- Carries the switchgear in an oven's control box. It is fitted and wired on the bench, then put in as one unit.
- Datum: lower left of four M6 studs on the box's wall, seen from the oven's front; x right, z up. The other studs are at x 193 and z 334. Each has a 7.5 mm weld collar, 1 mm high.
- Terminal rail: M4 screws at (22, 92) and (172, 92).
- Transformer: M4 screws at x 8 and 62, z 217 and 287.
- Circuit board: M3 standoffs at x 109 and 191, z 221 and 283.
- Screw ends reach up to 5 mm behind the mounting face.
- Room on the wall: x -27 to 223, z -38 to 370.
- Load about 2.5 kg. It must conduct to earth. Dry, up to 50 °C.
- 300 a year.

Screws through a plate flat on the wall would foul it, so the sheet is folded into a shallow hat. The mounting face stands 17 mm off the wall, with 15 mm clear behind it. A lip above and one below lie on the wall and take the four studs.

It is 2 mm galvanised steel: cheap, in no need of paint in a dry box, and bare enough to conduct to earth. It is cut by laser and folded on the brake, 233 mm wide and 354 mm high over the lips.

The fasteners must stay put when the back can't be reached. The face therefore has six 5.4 mm seats for M4 clinch nuts and four 4.2 mm seats for clinch standoffs, reamed because a press fit needs a true hole. The stud holes are 9 mm, to pass over the weld collars.

CAD program (CadQuery, mm):

```python
"""Chassis, drawn in the oven's place: the origin lies under the middle of the oven's front face, x right, y to the rear, z up.
The brief's datum stud stands on the wall at (535, 759.5, 138) and points to the rear."""

import cadquery as cq

WALL = 1.5
STEEL = 2
LAP = 20  # from the sheet's left and right edges to the stud holes
STUD_HOLE = 9
CLINCH_D = 5.4
BOX_Y = 758
CHASSIS_X, CHASSIS_Z, CHASSIS_H, CHASSIS_LIP = (515, 748), (150, 460), 17, 22
CHASSIS_Y = BOX_Y + WALL + CHASSIS_H
DIN_AT = (632, 230)
TRANSFORMER_AT = (570, 390)
BOARD_AT = (685, 390)
BOARD_HOLES = (82, 62)
STANDOFF_D = 4.2


def about(middle, size):
    return middle - size / 2, middle + size / 2


def grid(w, h, at=(0, 0)):
    return [(x, y) for x in about(at[0], w) for y in about(at[1], h)]


CHASSIS_STUDS = [(x, z) for x in (CHASSIS_X[0] + LAP, CHASSIS_X[1] - LAP) for z in (CHASSIS_Z[0] - 12, CHASSIS_Z[1] + 12)]
DIN_SCREWS, TRANSFORMER_HOLES = [(x, DIN_AT[1]) for x in about(DIN_AT[0], 150)], (54, 70)
CHASSIS_NUTS = DIN_SCREWS + grid(*TRANSFORMER_HOLES, TRANSFORMER_AT)

wall, face, (low, high) = BOX_Y + WALL, CHASSIS_Y - STEEL, CHASSIS_Z

# Corners of the folded sheet as (y, z)
outside = [(wall, low + STEEL), (CHASSIS_Y, low), (CHASSIS_Y, high), (wall, high - STEEL)]
inside = [(wall + STEEL, low), (face, low + STEEL), (face, high - STEEL), (wall + STEEL, high)]

p = (
    cq.Workplane("YZ", origin=(CHASSIS_X[0], 0, 0))
    .polyline([
        (wall, low - CHASSIS_LIP),
        outside[0], inside[1], inside[2], outside[3],
        (wall, high + CHASSIS_LIP),
        (wall + STEEL, high + CHASSIS_LIP),
        inside[3], outside[2], outside[1], inside[0],
        (wall + STEEL, low - CHASSIS_LIP),
    ])
    .close()
    .extrude(CHASSIS_X[1] - CHASSIS_X[0])
)

# Bends, inside radius equal to the sheet thickness
for radius, corners in ((2 * STEEL, outside), (STEEL, inside)):
    for y, z in corners:
        p = p.edges(cq.selectors.NearestToPointSelector((sum(CHASSIS_X) / 2, y, z))).fillet(radius)

result = (
    p.copyWorkplane(cq.Workplane("XZ", origin=(0, BOX_Y, 0)))
    .pushPoints(CHASSIS_STUDS).hole(STUD_HOLE)
    .pushPoints(CHASSIS_NUTS).hole(CLINCH_D)  # for M4 clinch nuts
    .pushPoints(grid(*BOARD_HOLES, BOARD_AT)).hole(STANDOFF_D)  # for M3 clinch standoffs
)
```
